- Core of a drone's outrunner motor: carries the fixed coils outside and the shaft's bearings inside.
- Datum: motor axis, z = 0 on top of the pod's deck.
- Deck: 3 mm thick, with a 26 mm centre hole, three 3.4 mm holes at radius 17, and a slot for leads from radius 21.5 outward.
- Stator: 30 mm bore, iron from z = 4 to 19. Its coils start at radius 21 and stand 2 mm beyond the iron.
- Two bearings, 10 x 22 x 6: the lower one ends flush with the deck's underside, the upper one flush with the iron's top. A 13.5 mm spacer turns between their inner rings.
- A wave washer, 21.6 x 17.8, 1.2 high when fitted, loads the upper bearing from below.
- Loads: up to 83 N upward through the lower bearing, and 2.4 N m from the stator.
- 1,200 a year, six per drone.

Everything here is round and must share one axis, or the small gap between coils and magnets varies. I turn the hub from 6061-T6, with the bearing seats and the stator's seat held to one axis.

A 25.96 mm pilot centres it in the deck. The flange is 40 mm across and 4 mm thick. It carries the iron at z = 4, leaves 2 mm under the coils, and stays clear of both coils and lead slot. Three M3 threads in it take the torque: 2.4 / (3 x 0.017) = 47 N each.

The lower bearing's seat is 21.99 mm, a light press. The pull of the propeller pushes its outer ring against a shoulder with a 19.6 mm bore, which clears the turning spacer. The upper seat is 22.02 mm, so that bearing can slide on its wave washer.

The stator is bonded to a 29.96 mm seat, 15 mm long. Peak torque puts only 0.11 MPa of shear on the adhesive.

CAD program (CadQuery, mm):

```python
"""Stator hub. Here z = 0 lies 18 mm below the top of the pod's deck."""

import math
import cadquery as cq

POD_HALF = 18
POD_DECK = 3
PILOT_D, HUB_FLANGE_D, HUB_SCREW_R, HUB_SCREW_ANGLES = 26, 40, 17, (60, 180, 300)
STATOR_BORE = 30
STATOR_Z = 22
STATOR_H = 15
BEARING_D = 22
BEARING_W = 6
SHOULDER_D = 19.6
BEARING_SEAT, FLOATING_SEAT = BEARING_D - 0.01, BEARING_D + 0.02  # the lower bearing takes the thrust; the upper one floats on a wave washer
STATOR_TOP = STATOR_Z + STATOR_H
DECK_UNDER = POD_HALF - POD_DECK
WAVE_WASHER_HIGH = 1.2  # working height, as drawn; 2.06 free


def sin(a):
    return math.sin(math.radians(a))


def cos(a):
    return math.cos(math.radians(a))


def polar(r, a):
    """The point at r along the direction a."""
    return (r * cos(a), r * sin(a))


def turned(profile):
    """Revolves a profile of (diameter, place along the axis)."""
    points = [(d / 2, h) for d, h in profile]
    return cq.Workplane("XZ").polyline(points).close().revolve(360, (0, 0), (0, 1))


def hub_screws():
    return [polar(HUB_SCREW_R, a) for a in HUB_SCREW_ANGLES]


pilot, seat, c, floor = PILOT_D - 0.04, STATOR_BORE - 0.04, 0.3, STATOR_TOP - BEARING_W - WAVE_WASHER_HIGH
hub = turned([(pilot - 2 * c, DECK_UNDER), (pilot, DECK_UNDER + c), (pilot, POD_HALF), (HUB_FLANGE_D, POD_HALF), (HUB_FLANGE_D, STATOR_Z), (seat, STATOR_Z),
              (seat, STATOR_TOP - c), (seat - 2 * c, STATOR_TOP), (FLOATING_SEAT + 2 * c, STATOR_TOP), (FLOATING_SEAT, STATOR_TOP - c), (FLOATING_SEAT, floor),
              (SHOULDER_D, floor), (SHOULDER_D, DECK_UNDER + BEARING_W), (BEARING_SEAT, DECK_UNDER + BEARING_W), (BEARING_SEAT, DECK_UNDER + c),
              (BEARING_SEAT + 2 * c, DECK_UNDER)])
screw_holes = (
    cq.Workplane("XY", origin=(0, 0, POD_HALF))
    .pushPoints(hub_screws())
    .circle(3 / 2)
    .extrude(STATOR_Z - POD_HALF)
)

result = hub.cut(screw_holes)
```
